A classroom robot of 235 g drives on two wheels, and each needs a tread that grips desks and hard floors.
- The rim is 61.6 mm across and 8 mm wide. Round its middle runs a bead 0.6 mm high, 2 mm wide on top and 3.2 mm at its foot.
- Fitted, the wheel must measure 67 to 71 mm across, which sets the robot's speed.
- It turns in a slot 13.5 mm wide that leaves a free radius of 36 mm round the axle.
- It carries 20 N when a hand presses on the robot, and must not slip round the rim at 0.11 N m.
- It goes on by hand, without glue.
- 40,000 a year are needed.

Grip without glue calls for a stretched ring, so I press it in natural rubber. The bore is 2% under the rim. As moulded the tyre is 68 mm across and 8 wide; on the rim it grows to 69.1, inside the 36 mm free radius.

The stretch averages about 1.8% through the 3.8 mm section. With a modulus of 2 MPa it presses on the rim with about 7 N in all. At a friction of 0.8 and 30.8 mm radius that holds about 0.17 N m, above the 0.11 asked for.

A groove in the bore takes the rim's bead and stops the tyre walking off sideways. Both ends of the bore flare out to the rim's radius, so the tyre starts on easily by hand. The tread's edges are rounded by 0.5 mm. The groove is shallow enough for the rubber to be stripped off a solid core.

The part in CadQuery (millimetres):

```python
"""Tyre."""

import cadquery as cq

TYRE_D = 68
WHEEL_W = 8
RIM_R = 30.8
BEAD_W, BEAD_H = 2, 0.6  # keeps the tyre on the rim
TYRE_STRETCH, TYRE_EDGE = 0.02, 0.5  # drawn as moulded, 2% under the rim; stretched on it is 69.1 across

half, bore = WHEEL_W / 2, RIM_R * (1 - TYRE_STRETCH)
lead_in = half - (RIM_R - bore)
tyre = (
    cq.Workplane("XZ")
    .moveTo(bore, -lead_in)
    .lineTo(RIM_R, -half)
    .lineTo(TYRE_D / 2 - TYRE_EDGE, -half)
    .tangentArcPoint((TYRE_EDGE, TYRE_EDGE))
    .lineTo(TYRE_D / 2, half - TYRE_EDGE)
    .tangentArcPoint((-TYRE_EDGE, TYRE_EDGE))
    .lineTo(RIM_R, half)
    .lineTo(bore, lead_in)
    .lineTo(bore, BEAD_W / 2 + BEAD_H)
    .lineTo(bore + BEAD_H, BEAD_W / 2)
    .lineTo(bore + BEAD_H, -BEAD_W / 2)
    .lineTo(bore, -BEAD_W / 2 - BEAD_H)
    .close()
    .revolve(360, (0, 0), (0, 1))
)

result = tyre
```
